We want one block that holds a gripper's gearmotor and its ball-screw bearing on a common axis and passes the screw's thrust to the frame. Datum is the gearhead's front face, z along the axis.

- Gearhead: 32 mm diameter, pilot 19 mm and 1.5 mm long, four M3 threads on a 26 mm circle at 45°.
- Coupling: 10 mm diameter, z 1.5 to 16.5. Its lower set screw, at z 4, is tightened after assembly.
- Bearing: 17 mm outside, z 20 to 29, with a locknut 10 mm across flats below it. A separate ring clamps the bearing from above; the block's top is at z 30.
- Frame: a flat pad 13.5 mm behind the axis, reached by screws from its far side. The bay is 34 mm wide, and open for 18.5 mm in front of the axis.

In a grip the screw pulls away from the motor with up to 910 N. The block is fitted from the front. 400 a year.

The thrust acts 13.5 mm in front of the pad, so the block must resist both sliding and tipping. Two 3 mm dowels take the sliding, 455 N each. Four M3 screws from the rear hold the block on its pad; tipping adds only about 230 N to each of the lower two.

The block is 33 x 27 x 30 mm, milled from 6061-T6 flat bar. The bearing seat is 17 mm wide and 10 mm deep, on a shoulder with a 14.5 mm bore that clears coupling and locknut. Seat and rear face are cut from one zero, which sets the screw parallel to the frame.

The gearhead centres in a 19 mm recess. Its M3 screws come down from the top, with heads sunk below the surface so the clamping ring can lie flat. A 5 mm cross hole at z 4 lets a key reach the coupling's set screw.

The part in build123d (millimetres):

```python
"""Carrier."""

import math
from build123d import *

LEAD_IN = 0.3
SHOE_Z = 114
TRAVEL = 10.75
OVERTRAVEL = 0.15
YOKE_BOTTOM = -12
BAY_X = 17
PAD_Y = 13.5
SHUT_STOP_Z = SHOE_Z + YOKE_BOTTOM - TRAVEL - OVERTRAVEL
BEARING_D = 17
BEARING_W = 9
BEARING_SHIM = (13, BEARING_D - 0.1, 0.25)  # picked from 0.1 to 0.5 thick so that the seated retainer nips the outer ring
LOCKNUT_H = 3
LOCK_END = -BEARING_W - LOCKNUT_H - 0.5
RETAINER_T = 2.5
RETAINER_SPIGOT = 0.75
SHOULDER_D = 14.5
RETAINER_SCREWS = [(11 * x, 11 * y) for x, y in ((1, 0), (0, 1), (-1, 0), (0, -1))]
KEY_WINDOW = 5
COUPLING_L = 15
HUB_L = 5
CARRIER_X, CARRIER_R, CARRIER_H, CARRIER_TOP = BAY_X - 0.5, 1.5, 30, SHUT_STOP_Z - RETAINER_T
CARRIER_Z = CARRIER_TOP - CARRIER_H
COLLAR_Z = CARRIER_TOP - RETAINER_SPIGOT - BEARING_SHIM[2]
SEAT_DEPTH = CARRIER_TOP - COLLAR_Z + BEARING_W
COUPLING_Z = COLLAR_Z + LOCK_END - COUPLING_L
KEY_WINDOW_Z = COUPLING_Z + HUB_L / 2 - CARRIER_Z
FIXING_X = 13.5
CARRIER_SCREWS = [(side * FIXING_X, z) for z in (5.5, 22.5) for side in (-1, 1)]  # M3 from the rear: they draw the carrier onto its pad
CARRIER_DOWELS = [(side * FIXING_X, 14) for side in (-1, 1)]  # they place the drive unit and take its thrust
CARRIER_DOWEL_SLIP = (3.02, 5.5)
PILOT_D, PILOT_DEPTH, GEARHEAD_PCD, GEARHEAD_SCREW_SEAT = 19, 2, 26, 25.5
GEARHEAD_SCREWS = [(GEARHEAD_PCD / 2 * math.cos(math.radians(a)), GEARHEAD_PCD / 2 * math.sin(math.radians(a))) for a in range(45, 360, 90)]
PITCH = {2: 0.4, 3: 0.5, 4: 0.7}
CAP_SEAT = {2: (2.4, 4), 3: (3.4, 6)}  # clearance hole, counterbore
TAP_DEPTH = dict(face=5, lid=4.3, base=7, mount=8, side=6.5, retainer=6.3, carrier=7)
REAM_SPARE, DRILL_POINT = 0.8, 140
UP = Rot(0, 0, 0)
DOWN = Rot(180, 0, 0)
BACK = Rot(-90, 0, 0)


def outline(corners):
    """A polygon whose corners (u, v, radius) are rounded."""
    with BuildSketch() as sketch:
        with BuildLine():
            Polyline(*[corner[:2] for corner in corners], close=True)
        make_face()
        for u, v, radius in (corner for corner in corners if len(corner) == 3):
            fillet(sketch.vertices().sort_by_distance((u, v, 0))[0], radius)
    return sketch.sketch


def panel(u0, u1, v0, v1, *radius):
    return outline([(u0, v0, *radius), (u1, v0, *radius), (u1, v1, *radius), (u0, v1, *radius)])


def extrude_z(sketch, z0, z1, mode=Mode.ADD):
    extrude(Plane.XY.offset(z0) * sketch, z1 - z0, dir=(0, 0, 1), mode=mode)


def turn(profile, mode=Mode.ADD):
    """Revolves a profile of (diameter, z) about the z axis."""
    revolve(Plane.XZ * outline([(d / 2, z) for d, z in profile]), Axis.Z, mode=mode)


def holes(points, facing, profile):
    """Cuts a hole of profile (diameter, depth) at each point of a face that looks toward facing."""
    with BuildPart(mode=Mode.PRIVATE) as tool:
        turn([(0, 0), *[(d, -depth) for d, depth in profile], *([(0, -profile[-1][1])] if profile[-1][0] else [])])
    with Locations(*[Pos(*point) * facing for point in points]):
        add(tool.part, mode=Mode.SUBTRACT)


def mouth(d):
    return [(d + 2 * LEAD_IN, 0), (d, LEAD_IN)]


def point_length(d):
    return d / 2 / math.tan(math.radians(DRILL_POINT / 2))


def tap_drill(d, depth):
    """Diameter and full depth of the hole under a blind thread."""
    return round(d - PITCH[d], 2), depth + 2 * PITCH[d]


def ream_drill(d, depth):
    return round(d - 0.2, 1), depth + REAM_SPARE


def blind(d, depth, pilot):
    drill, deep = pilot(d, depth)
    return mouth(d) + [(d, depth), (drill, depth), (drill, deep), (0, deep + point_length(drill))]


def tapped(d, use):
    return blind(d, TAP_DEPTH[use], tap_drill)


def counterbored(d, sink, length):
    clear, head = CAP_SEAT[d]
    return [(head, 0), (head, sink), (clear, sink), (clear, length)]


def carrier_plan():
    return panel(-CARRIER_X, CARRIER_X, -PAD_Y, PAD_Y, CARRIER_R)


with BuildPart() as carrier:
    extrude_z(carrier_plan(), 0, CARRIER_H)
    holes([(0, 0, CARRIER_H)], UP, mouth(BEARING_D) + [(BEARING_D, SEAT_DEPTH), (SHOULDER_D, SEAT_DEPTH), (SHOULDER_D, CARRIER_H)])
    holes([(0, 0, 0)], DOWN, mouth(PILOT_D) + [(PILOT_D, PILOT_DEPTH)])
    holes([(x, y, CARRIER_H) for x, y in GEARHEAD_SCREWS], UP, counterbored(3, CARRIER_H - GEARHEAD_SCREW_SEAT, CARRIER_H))
    holes([(x, y, CARRIER_H) for x, y in RETAINER_SCREWS], UP, tapped(2, "retainer"))
    holes([(x, PAD_Y, z) for x, z in CARRIER_SCREWS], BACK, tapped(3, "carrier"))
    holes([(x, PAD_Y, z) for x, z in CARRIER_DOWELS], BACK, blind(*CARRIER_DOWEL_SLIP, ream_drill))
    holes([(0, PAD_Y, KEY_WINDOW_Z)], BACK, [(KEY_WINDOW, 0), (KEY_WINDOW, 2 * PAD_Y)])

result = carrier.part
```
